Between the two barrels of a golf trolley's handle hinge lies the eye of the bow that holds the top of the bag, and it needs toothed faces so that bow and handle can each be set in steps. The eye is a casting with a 32 mm bore, 7.7 mm wide. From its middle plane, each barrel's face teeth have their pitch plane at 2 mm as drawn, and the hinge's knob can draw it up to 0.15 mm nearer: 30 radial teeth with 45° flanks and tips 0.5 mm high, between diameters of 26 and 31.5 mm. A 25.93 mm sleeve runs through the middle. Leaning on the handle sends 90 N·m from one barrel to the other through this part, and the bow adds up to 25 N·m over bumps. It works outdoors, and 2,000 are made a year.

Accurate teeth are hard to cast and awkward to mill down inside an eye. So they go on a separate ring of 304, turned, toothed on both faces and pressed into the eye. A plain ring with 0.03 mm of press would slip there at about 10 N·m, so a straight knurl takes the bow's 25 N·m: 100 ridges at 1 mm pitch, 2 mm long and 32.1 mm over the crests. In the 32 mm bore, about half of that 0.1 mm sinks into the eye's metal, and the rest stretches the eye and squeezes the ring. By estimate, the eye then grips the crests with about 10 kN and is stressed to about 150 MPa, under its yield strength. The bow's 25 N·m is 1.6 kN at that radius, too little to make the crests' 45° flanks climb out. The knurl stops short of the teeth's roots, and the plain ends, 31.95 mm across, guide the ring in.

Each face has 30 V grooves whose flanks run to the axis, so they meet the barrels' teeth along their whole length. About 1 mm of height engages over 2.75 mm of width. One face can carry handle and bow together. At a mean radius of 14.4 mm, their 115 N·m is 8.0 kN; on 30 teeth that is about 97 MPa, under half of 304's yield strength.

The two pitch planes lie 3.94 mm apart, a hair less than the barrels' 4 mm, so the knob draws each barrel in by 0.03 mm until the teeth seat. The ring is 4.94 mm long over its tips, so it sits about 1.4 mm inside the eye on each side, and the eye covers the teeth. The 26 mm bore turns on the sleeve; the press takes about 0.02 mm of their 0.07 mm of play.

CAD program (build123d, mm):

```python
"""Tooth ring. Toothed on both faces, and pressed into the bow arm's eye with a knurl."""

import functools
import math
from build123d import *

RING_EDGE = 0.2
BARREL_BORE = 26
RING_W = 8
TEETH = 30
TEETH_D = 31.5
TEETH_PLANE = 2
TOOTH_TIP = 0.5
EYE_D = 32
EYE_PRESS, EYE_PLAY = 0.1, 0.05  # of the knurl's crests, and of the plain ends that guide the ring into the eye
KNURL_RIDGES, KNURL_L, KNURL_DEEP = 100, 2, 0.5  # straight, 1 mm pitch; it stops short of the teeth's roots


def tan(angle):
    return math.tan(math.radians(angle))


@functools.cache
def hirth_grooves():
    """V grooves through the pitch plane, z = 0, whose roots and flanks run to the axis, so that two such faces mesh all along their teeth."""
    slope, near, far, top = tan(90 / TEETH), BARREL_BORE / 2 - 1, TEETH_D / 2 + 1, TOOTH_TIP + 0.05
    corners = lambda r: [(r, 0, -r * slope), (r, top + r * slope, top), (r, -top - r * slope, top)]
    with BuildPart() as groove:
        add(ConvexPolyhedron(corners(near) + corners(far)))
    with BuildPart() as grooves:
        with PolarLocations(0, TEETH):
            add(groove.part)
    return grooves.part


def knurl_outline():
    corners = [((EYE_D + EYE_PRESS) / 2 - KNURL_DEEP * (k % 2), math.pi * k / KNURL_RIDGES) for k in range(2 * KNURL_RIDGES)]  # radius and angle of crests and roots
    with BuildSketch(Plane.XY.offset(-KNURL_L / 2)) as sketch:
        Polygon(*[(r * math.cos(turn), r * math.sin(turn)) for r, turn in corners], align=None)
    return sketch.sketch


TOOTH_RING_D, TOOTH_RING_FACE = EYE_D - EYE_PLAY, RING_W / 2 - TEETH_PLANE - 0.03
TOOTH_RING_END = TOOTH_RING_FACE + TOOTH_TIP

with BuildPart() as ring:
    Cylinder(TOOTH_RING_D / 2, 2 * TOOTH_RING_END)
    chamfer(ring.edges().filter_by(GeomType.CIRCLE), RING_EDGE)
    Cylinder(EYE_D / 2, KNURL_L, mode=Mode.SUBTRACT)  # the knurled middle takes this room
    extrude(knurl_outline(), amount=KNURL_L)
    Cylinder(BARREL_BORE / 2, RING_W, mode=Mode.SUBTRACT)
    with Locations(*[Rot(turn, 0, 0) * Pos(0, 0, TOOTH_RING_FACE) for turn in (0, 180)]):
        add(hirth_grooves(), mode=Mode.SUBTRACT)

result = ring.part
```
